- Closes the underside of a drone's motor housing and lets cooling air through.
- Datum: the motor axis; x toward the arm's tip.
- The housing's rim is a teardrop: 58 mm wide, rounded to x 33.5, narrowing to a 31 mm neck. A tube collar stands across the neck at x -38.
- Four M3 threaded bosses, 7 mm in diameter, at x ±19.5, y ±19.5.
- When the arm is folded, its underside hangs close to the landing gear: keep within 3 mm of the rim, screw heads apart.
- Keep out grass and grit larger than 4 mm.
- It carries only air pressure and the odd knock.
- 1,200 a year, as light as possible, on the end of a long arm.

With almost no load and little room below, a flat 1.5 mm laminate sheet does the job. Routing cuts the outline, vents and screw holes in one setting, with no tool to pay for.

The edge follows the housing's teardrop and stops at x -37.7, which leaves 0.3 mm to the collar.

Nine cross slots, 21 x 2.5 mm at 7 mm pitch, run down the middle. Two lengthwise slots, 27 x 3 mm, lie on each side. Together they open about 780 mm² to the air, and none lets a 4 mm stone through. The bars between the cross slots are 4.5 mm wide and those between the long ones 3 mm, so the grille stands a knock.

Four 3.2 mm holes match the bosses, and the slots stop more than 4 mm short of these holes.

The model, in CadQuery:

```python
"""Housing cover."""

import math
import cadquery as cq


def corners(x, y):
    return [(x, y), (-x, y), (-x, -y), (x, -y)]


M3_CLEAR = 3.2
THIN_PLATE = 1.5
POD_W, POD_TIP, POD_SIDE_R, POD_NECK_R, POD_NECK_W = 58, 33.5, 36, 40, 31
POD_COLLAR = (-65, -38)
COVER_SCREWS = corners(19.5, 19.5)
COVER_START = POD_COLLAR[1] + 0.3
GRILLE_SLOTS, GRILLE_SLOT, GRILLE_PITCH, GRILLE_X = 9, (21, 2.5), 7, -5
GRILLE_LONG_YS, GRILLE_LONG = (15.5, 21.5), (27, 3)
POD_SIDE_OFF = POD_SIDE_R - POD_W / 2  # the flanks' centres lie this far across the middle


def pod_outline(start):
    """The teardrop: a round tip, two flanks, and hollow arcs into the neck."""
    short = POD_SIDE_R - POD_TIP
    tip_x = (POD_SIDE_OFF ** 2 - short ** 2) / (2 * short)
    flank = cq.Vector(0, -POD_SIDE_OFF)
    rise = POD_NECK_W / 2 + POD_NECK_R + POD_SIDE_OFF
    hollow = flank + cq.Vector(-math.sqrt((POD_SIDE_R + POD_NECK_R) ** 2 - rise ** 2), rise)
    front = flank + (cq.Vector(tip_x, 0) - flank).normalized() * POD_SIDE_R
    back = flank + (hollow - flank).normalized() * POD_SIDE_R

    def on_hollow(x):
        return (x, hollow.y - math.sqrt(POD_NECK_R ** 2 - (x - hollow.x) ** 2))

    return (
        cq.Workplane("XY")
        .moveTo(start, 0)
        .lineTo(*on_hollow(start))
        .threePointArc(on_hollow((start + back.x) / 2), (back.x, back.y))
        .threePointArc((0, POD_W / 2), (front.x, front.y))
        .tangentArcPoint((POD_TIP, 0), relative=False)
        .mirrorX()
    )


cover = pod_outline(COVER_START).extrude(THIN_PLATE)
grille = (
    cq.Workplane("XY")
    .center(GRILLE_X, 0)
    .rarray(GRILLE_PITCH, 1, GRILLE_SLOTS, 1)
    .slot2D(*GRILLE_SLOT, angle=90)
    .extrude(THIN_PLATE)
)
long_slots = (
    cq.Workplane("XY")
    .pushPoints([(0, way * y) for way in (1, -1) for y in GRILLE_LONG_YS])
    .slot2D(*GRILLE_LONG)
    .extrude(THIN_PLATE)
)
screws = cq.Workplane("XY").pushPoints(COVER_SCREWS).circle(M3_CLEAR / 2).extrude(THIN_PLATE)

result = cover.cut(grille).cut(long_slots).cut(screws)
```
